One shaft design must serve at two places in a robot wrist, passing 57 N m at peak from end to end. From the wrist's middle plane, a gear with a 20 mm long hub ends at 104 mm on the left, against a 15 × 28 × 7 mm bearing; on the right, either a mitre gear's bore spans 39 to 62 mm with a like bearing beyond it, or a reducer's input gear is bored from 39 to 71 mm. Between the ends the shaft runs inside a sleeve of 20 mm bore that turns at another speed, and the yearly need is 2,000.

Gears at both ends must slide on during assembly and carry torque both ways, so I choose involute splines. Both ends have the same 17 mm size, and one hob cuts them. The right end then fits mitre gear and reducer alike.

The middle stays 19 mm, which leaves 0.5 mm all round in the sleeve and makes a shoulder for each gear, at 84 mm left and 39 mm right. Beside each shoulder a 7 mm neck lets the hob run out. At 14.5 mm it is the weakest place in torsion: 16 × 57,000 / (π × 14.5³) = 95 MPa, before bending. Quenched and tempered 42CrMo4 allows that.

The 15 mm ends take the bearings; in the reducer the right one simply stands free in the bore. Only the two ends of a bright bar are turned, splined and ground. The teeth's root, at 14.65 mm, lies 0.18 mm a side below the 15 mm bearing seats, so the hob runs on to the shaft's ends and cuts 32 fine grooves into these. They take about a third of a seat's surface, and the rest carries the bearing; the seats must be ground after hobbing, so that no burr stands up under the ring.

The part in CadQuery (millimetres):

```python
"""Cross shaft, along z: the wrist's middle plane is z = 0, and the brief's right is +z."""

import math
import cadquery as cq

PRESSURE_ANGLE = 20
SPLINE = {  # involute, by nominal diameter; relief: the neck in which the hob runs out; the teeth have a gear hob's full depth
    15: dict(module=0.5, teeth=28, relief=7), 17: dict(module=0.5, teeth=32, relief=7),
    40: dict(module=0.5, teeth=78, relief=11), 63: dict(module=1, teeth=61, relief=14)}
SPLINE_SHIFT = -0.1
BEARING = {  # bore, outside, width, grams
    "6902": (15, 28, 7, 16), "6806": (30, 42, 7, 25), "6808": (40, 52, 7, 32), "6910": (50, 72, 12, 130),
    "6813": (65, 85, 10, 130), "6908": (40, 62, 12, 110), "6911": (55, 80, 13, 190), "6002": (15, 32, 9, 30),
    "6202": (15, 35, 11, 45), "6024": (120, 180, 28, 2100), "32012": (60, 95, 23, 590), "30214": (70, 125, 26.25, 1250)}

EAR_WIDE = 12
EAR_FACE = -104
BEND_PLANE = -103
LARGE_BEVEL = dict(teeth=32, front=46, back=54, end=62, dish=60)  # distances from the apex
SPINDLE = 15
SPINDLE_BODY = 19
CROSS_SPLINE = 17
NECK = SPLINE[SPINDLE]["relief"]  # a splined hub reaches over it to its shoulder


def barrel(d, start, end, edge):
    """A cylinder on the z axis, with both ends chamfered."""
    return cq.Workplane("XY", origin=(0, 0, start)).circle(d / 2).extrude(end - start).faces("|Z").edges().chamfer(edge)


def groove(body, d, outer, start, end):
    ring = cq.Workplane("XY", origin=(0, 0, start)).circle((outer + 1) / 2).circle(d / 2).extrude(end - start)
    return body.cut(ring)


def flank(module, teeth, backlash, shift=0):
    """One side of the tooth gap on +x, from root to past the tip, as the hob's rack generates it."""
    radius, angle, nose = module * teeth / 2, math.radians(PRESSURE_ANGLE), 0.38 * module
    half, deep = (math.pi / 4 - shift * math.tan(angle)) * module + backlash / 2, (1.25 - shift) * module - nose
    centre = half - deep * math.tan(angle) - nose / math.cos(angle)
    rack = [(centre + nose * math.cos(a), deep + nose * math.sin(a), a) for a in (math.pi / 2, math.radians(45), angle)]
    past_tip = math.sqrt((radius + 1.05 * module) ** 2 - (radius * math.cos(angle)) ** 2) - radius * math.sin(angle)
    rack += [(half - d * math.tan(angle), d, angle) for d in (-0.1 * module, -past_tip * math.sin(angle))]
    points = []
    for u, d, normal in rack:
        s = d / math.tan(normal)
        r, turn = math.hypot(s, radius - d), math.atan2(s, radius - d) - (s - u) / radius
        points.append((r * math.cos(turn), r * math.sin(turn)))
    return points


def hob(body, module, teeth, start, end, backlash, shift=0):
    """Involute teeth, with a gap on +x."""
    one = flank(module, teeth, backlash, shift)
    other = [(x, -y) for x, y in one]
    gap = (
        cq.Workplane("XY", origin=(0, 0, start))
        .moveTo(*one[0])
        .threePointArc(one[1], one[2])
        .threePointArc(one[3], one[4])
        .lineTo(one[-1][0] + module, 0)
        .lineTo(*other[-1])
        .threePointArc(other[3], other[2])
        .threePointArc(other[1], other[0])
        .close()
        .extrude(end - start)
        .val()
    )
    gaps = cq.Workplane("XY").polarArray(0, 0, 360, teeth).eachpoint(lambda place: gap.moved(place))
    return body.cut(gaps)


def spline_tip(size):
    return size + 2 * SPLINE_SHIFT * SPLINE[size]["module"]


def spline(body, size, shoulder, end):
    """On a shaft along z: a neck beside the shoulder, and teeth from there to the end."""
    s = SPLINE[size]
    start = shoulder + math.copysign(s["relief"], end - shoulder)
    body = groove(body, size - 5 * s["module"], size, *sorted((shoulder, start)))
    return hob(body, s["module"], s["teeth"], *sorted((start, end)), 0, SPLINE_SHIFT)


CROSS_HUB = dict(d=23, end=BEND_PLANE + EAR_WIDE + NECK)

wide, shoulder = BEARING["6902"][2], LARGE_BEVEL["front"] - NECK
shaft = (
    barrel(SPINDLE, EAR_FACE - wide, LARGE_BEVEL["end"] + wide, edge=0.4)
    .union(barrel(spline_tip(CROSS_SPLINE), EAR_FACE, LARGE_BEVEL["end"], edge=0.4))
    .union(barrel(SPINDLE_BODY, CROSS_HUB["end"], shoulder, edge=0.4))
)
# The teeth's root lies below the bearing seats, so the hob runs on over these and leaves fine grooves
shaft = spline(shaft, CROSS_SPLINE, CROSS_HUB["end"], EAR_FACE - wide)
shaft = spline(shaft, CROSS_SPLINE, shoulder, LARGE_BEVEL["end"] + wide)

result = shaft
```
